A laboratory homogenizer spins a small cutting tip inside a 4 mm tube. This part carries the tip and turns it.

Heights run downward from the floor of the drive's collet.
- Collet: 3.2 mm bore, 15 mm deep; it closes on the part.
- Slinger bush, 3.1 mm bore, pressed on from 16.8 to 20.8 mm.
- Fixed tube, 4 mm bore, round everything below 22.4 mm.
- Tip: upper face at 74.7 mm, 8.5 mm long, tapped M2 x 0.4 right-hand, 5 mm deep.
- Loose PTFE bearing sleeve just above the tip: 2.55 mm bore, 6 mm long. It must turn freely and not climb.
- Speed 8,000 to 35,000 rpm, clockwise from above, with 0.035 N·m at full speed.
- Wetted by samples, water and 70% ethanol; steamed at 121 °C for 15 minutes.
- 3,000 a year.

The shaft has to hold a tip far from its collet at 35,000 rpm. I turn it from ground 316L bar, 3.175 mm in diameter, which bears the steam and slips into the 3.2 mm collet.

About 68 mm stands free, tip included. As a plain cantilever that resonates at 0.56/L² x √(EI/m) = 470 Hz, or 28,000 rpm, inside the working range. So the sleeve has to steady it, and I thin the bar only for the sleeve and the tip's thread.

That journal is 2.5 mm in diameter and 6.2 mm long. It gives the sleeve 0.05 mm of play across and 0.2 mm endways, and the full bar above stops it climbing.

The M2 stud is 4.5 mm long. A relief behind its thread, 1.5 mm in diameter, lets the tip seat on the journal's end, and drag tightens it. The relief is the weakest section: 16 x 35 / (π x 1.5³) = 53 MPa in shear, which 316L carries.

The shaft is 79.2 mm long overall and rests on the collet's floor, which sets the tip's height.

CAD program (OpenSCAD, mm):

```openscad
// Rotor shaft. z = 0 is the free end of the M2 stud and z runs up; the collet's floor is at z = 79.2.

$fn = 96;

rotor_d = 25.4 / 8;  // 1/8 inch collet shank
rotor_l = 68.5;
journal_d = 2.5;
journal_l = 6.2;
rotor_m = 2;
rotor_stud = 4.5;
rotor_relief = 1.3;

r = rotor_d / 2;
j = journal_d / 2;
m = rotor_m / 2;
top = rotor_stud + journal_l + rotor_l;

// A solid of revolution about z from (r, z) corners.
module turned(outline) {
    rotate_extrude() polygon(outline);
}

turned([
    [0, 0],
    [m - 0.25, 0],
    [m, 0.25],
    [m, rotor_stud - rotor_relief],
    [m - 0.25, rotor_stud - rotor_relief],
    [m - 0.25, rotor_stud],
    [j, rotor_stud],
    [j, rotor_stud + journal_l],
    [r, rotor_stud + journal_l],
    [r, top - 0.5],
    [r - 0.3, top],
    [0, top]
]);
```
